Two of these, end over end, make the long handle of a toy robot's axe.

- Datum: the pivot screw, M3.5, where the two strips lap. It is 16 mm long, and 6.9 mm of that goes to the nuts, spring and bracket behind the handle.
- The other fixing is 50 mm away. There one strip carries the steel blade, whose rounded end has a 5 mm radius about the screw and must lie flat. Behind that end the blade widens by 21° to each side; it stands across the handle, leaning 2° toward the grip.
- The blade's screw is 7 mm long and passes the 0.8 mm blade, the strip and a 2.8 mm nut.
- Holes are 4.3 mm.
- The pivot slips at 140 N mm, so the handle sees no more than that in its swing.
- The whole axe may weigh 15 g.
- It should look and feel like a grip, with no sharp edges.
- 100,000 a year.

At 3 mm thick, the strip leaves 0.4 mm of the blade's 7 mm screw beyond its nut. One end is stepped down by 0.8 mm, so the joint at the pivot is 5.2 mm, within the 9.1 mm that its screw leaves.

The strip is 8 mm wide and 58 mm long. Across the hole in the thin end, the slip torque gives 140/19.5 = 7 MPa, which is little for ABS. A strip weighs about 58 × 8 × 3 × 0.00105 = 1.5 g, leaving most of the allowance for blade and screws.

Ten cross ribs, 0.6 mm high, make the grip. The outermost stop about 6.4 mm short of the end holes, clear of the blade's 5 mm end. The blade's flank is tighter: the nearest rib's corner comes to 7 cos 23° − 2.55 sin 23° − 0.55 = 4.9 mm, where the flank needs 5. The screw has 0.4 mm of play in each hole, so the blade is pushed outward before the screw is tightened, and then lies flat. The back is plain, and the mould parts 0.3 mm above it. The ribs' top edges are rounded by 0.4 mm. The strip's own edges, along its face, back, ends and step, would be sharp if they were left square, so they have a 0.3 mm radius, which just fits beside the middle ribs. The step is only 0.8 mm high, so its root has a 0.4 mm radius, which leaves 0.1 mm of flat between the two. The holes are too narrow for a finger, so their rims stay square.

The part in CadQuery (millimetres):

```python
"""Handle strip. Ribbed on top, with a hole at each end; the end at +X is stepped down.

The origin is the middle of the plain back, 25 mm from each hole. The pivot screw, the brief's datum,
passes the hole at +X in the strip that carries the blade, and the hole at -X in the other.
"""

import cadquery as cq

PITCH = 10
HOLE = 4.3
BEAM_T = 3
DRAFT = 1
HANDLE_L, HANDLE_W, HANDLE_T, HANDLE_STEP, HANDLE_ROOT, HANDLE_CORNER, HANDLE_EDGE = 5 * PITCH, 8, BEAM_T, 0.8, 0.4, 1.2, 0.3
GRIP_W, GRIP_H, GRIP_L, GRIP_MID_L, GRIP_PITCH, GRIP_MID, GRIP_FIRST, GRIP_EDGE = 1.1, 0.6, 6.2, 7.2, 4.2, 1, 5.4, 0.4
GRIPS = 4  # ribs to each side of the middle pair

ribs = [(side * (GRIP_FIRST + k * GRIP_PITCH), 0) for side in (-1, 1) for k in range(GRIPS)]
outline = cq.Sketch().rect(HANDLE_L + HANDLE_W, HANDLE_W).vertices().fillet(HANDLE_CORNER)
step = (
    cq.Workplane("XY")
    .box(2 * HANDLE_W, 2 * HANDLE_W, 2 * HANDLE_STEP)
    .edges("|Y")
    .fillet(HANDLE_ROOT)
    .translate(((HANDLE_L + HANDLE_W) / 2, 0, HANDLE_T))
)
root_x = (HANDLE_L - HANDLE_W) / 2 + HANDLE_ROOT
strip = (
    cq.Workplane("XY")
    .placeSketch(outline)
    .extrude(HANDLE_T, taper=DRAFT)
    .cut(step)
    .faces("|Z")
    .edges()
    .filter(lambda e: abs(e.Center().x - root_x) > 0.01)  # all but the line where the step's root begins
    .fillet(HANDLE_EDGE)
)

# the ribs start inside the strip
grip = cq.Workplane("XY", origin=(0, 0, HANDLE_T / 2))
side_grips = grip.pushPoints(ribs).slot2D(GRIP_L, GRIP_W, 90).extrude(HANDLE_T / 2 + GRIP_H)
mid_grips = (
    grip.pushPoints([(-GRIP_MID, 0), (GRIP_MID, 0)])
    .slot2D(GRIP_MID_L, GRIP_W, 90)
    .extrude(HANDLE_T / 2 + GRIP_H)
)
strip = strip.union(side_grips).union(mid_grips).faces(">Z").edges().fillet(GRIP_EDGE)

holes = (
    cq.Workplane("XY")
    .pushPoints([(-HANDLE_L / 2, 0), (HANDLE_L / 2, 0)])
    .circle(HOLE / 2)
    .extrude(HANDLE_T + GRIP_H)
)
result = strip.cut(holes)
```
